Between the two wheels on each side of a pool cleaner, this cover hides the track's inside, and the owner must be able to pull it off by hand to change a track. From a point midway between the axles, in mm, the wheel covers are discs of radius 73 centred at ±97, and two chassis sockets lie on the centre line at heights −33 and +39, their bore 13.2 at the inner end and, by a draft of 0.6°, 13.5 near the mouth; they open into the pump's chamber about 17 behind their mouths and must be plugged. Outward from those mouths, the track's outer face is at 34.0 and the wheel covers end at 39.4; the lower run's guide teeth reach up to height −64. Sun and chlorinated water act on it, and 60,000 a year are needed.

The wheels give the plate its waist: two arcs of radius 77.6 leave 4.6 mm to the wheel covers. It is 146 mm high and 2.8 mm thick, and passes the track with 0.5 mm to spare. ASA stands the sun.

Two hollow posts reach through the track's loop into the sockets. They are 13 mm across at the barbs and thicken with the sockets' draft to 13.4 mm at the mouths, 0.1 mm clear all round. Each is split for 18 mm from its tip and has two ramped barbs. Going in, a barb yields by 0.7 mm, about 1.5 × 2.5 × 0.7/15.4² = 1.1% strain, and its rear ramp lets the plate come off again. The split ends at least 2.4 mm inside the socket's mouth, so the unbroken post plugs it. Ribs beside the posts stop on the mouths and set the depth.

A ribbed arch is sunk 1.2 mm into the face. Behind it a pad restores the wall, but stays 2 mm above the guide teeth, so between its ribs the arch's lowest 8 mm are only 1.6 mm thick. Two slides form the barbs.

CAD program (CadQuery, mm):

```python
"""Side plate. Waisted plate between the wheels, with a ribbed arch. Its two split posts plug sockets of the chassis, and their barbs have ramps, so that it pulls off for a track change.
The origin lies midway between the axles on the plate's back, 34.5 outward from the sockets' mouths; y is up and z outward.
PLATE_POSTS and the names in _Z are heights above the pool floor; PLATE_Y, FLANK_IN and FLANK_OUT are distances from the machine's middle."""

import math
import cadquery as cq

DRAFT = 0.6  # degrees, on moulded walls
SLOPE = math.tan(math.radians(DRAFT))
SIDES = (1, -1)  # above and below a post
AXLE_X, AXLE_Z = 97, 83
BAND_IN = 73
GUIDE_H = 9
PLATE_Y, PLATE_T, PLATE_HALF, PLATE_H, PLATE_GAP = 195, 2.8, 69, 146, 77.6
ARCH_R, ARCH_Z, ARCH_HALF, ARCH_RIBS, ARCH_PITCH, ARCH_CORNER, ARCH_SUNK = 40, 13, 52, 7, 10.7, 4, 1.2
PLATE_POSTS, POST_D, POST_SLIT, POST_BARB, POST_SOCKET = (50, 122), 13, (8, 18), 0.7, 14
FLOOR_Z = 15
FLANK_IN = 142.5
FLANK_OUT = 146.5


def rib(width, height, y, root, tip):
    """A rib or pocket along z, centred on (0, y): full size at its root, smaller by the draft at its tip."""
    less = 2 * abs(tip - root) * SLOPE
    return (
        cq.Workplane("XY", origin=(0, y, root))
        .rect(width, height)
        .workplane(offset=tip - root)
        .rect(width - less, height - less)
        .loft(ruled=True)
    )


def flank_in(z):
    return FLANK_IN + (z - FLOOR_Z) * SLOPE


def revolved(points):
    return cq.Workplane("XZ").polyline(points).close().revolve(360, (0, 0, 0), (0, 1, 0))


def wheels(radius):
    """The room around both wheels, through the whole plate."""
    return cq.Workplane("XY", origin=(0, 0, -5)).pushPoints([(-AXLE_X, 0), (AXLE_X, 0)]).circle(radius).extrude(15)


foot = ARCH_Z - AXLE_Z
plate = cq.Workplane("XY").rect(2 * PLATE_HALF, PLATE_H).extrude(PLATE_T).cut(wheels(PLATE_GAP))

sunk = cq.Workplane("XY", origin=(0, foot, PLATE_T - ARCH_SUNK))
arch = sunk.moveTo(-ARCH_R, 0).threePointArc((0, ARCH_R), (ARCH_R, 0)).close().extrude(ARCH_SUNK)
band = sunk.center(0, 27 / 2).rect(2 * ARCH_HALF, 27).extrude(ARCH_SUNK).edges("|Z").fillet(ARCH_CORNER)
arch = arch.union(band).cut(wheels(PLATE_GAP + 2.2))
for k in range(-(ARCH_RIBS // 2), ARCH_RIBS // 2 + 1):
    height = min(math.sqrt(ARCH_R**2 - (abs(k) * ARCH_PITCH + 2) ** 2) - 2.4, 38)
    arch = arch.cut(
        cq.Workplane("XY", origin=(k * ARCH_PITCH, foot + 1.2 + height / 2, 0)).rect(3.9, height).extrude(2 * PLATE_T)
    )
plate = plate.cut(arch)

# behind the arch, and clear of the track's guide row, a pad makes up the wall
low, high = GUIDE_H - BAND_IN + 2, foot + ARCH_R + 6
pad = (
    cq.Workplane("XY")
    .center(0, (low + high) / 2)
    .rect(2 * PLATE_HALF, high - low)
    .extrude(-ARCH_SUNK)
    .cut(wheels(PLATE_GAP + 0.6))
)
plate = plate.union(pad)

for z in PLATE_POSTS:
    r, catch, (wide, long) = POST_D / 2, flank_in(z) - PLATE_Y, POST_SLIT
    tip, crest = catch - 3.6, r + 0.1 + POST_BARB
    tube = revolved([(r - 1.4, tip), (r - 0.5, tip), (r, catch - 1.6), (r, catch), (r - catch * SLOPE, -2), (crest + 0.1, -1.5), (crest + 0.9, 0), (r - 1.4 + tip * SLOPE, 0)])
    barbs = revolved([(r - 1, tip), (r - 0.5, tip), (crest, catch - 1.2), (crest, catch - 0.8), (r - 0.1, catch + 0.1), (r - 1, catch + 0.1)]).intersect(
        cq.Workplane("XY", origin=(0, 0, tip)).box(40, 6, -tip, centered=(True, True, False))
    )
    post = tube.cut(rib(wide, 40, 0, tip, tip + long)).union(barbs)
    for s in SIDES:
        post = post.union(rib(2.2, 3, s * (r + 0.9), 0, FLANK_OUT + POST_SOCKET - PLATE_Y))
    plate = plate.union(post.translate((0, z - AXLE_Z, 0)))

result = plate
```
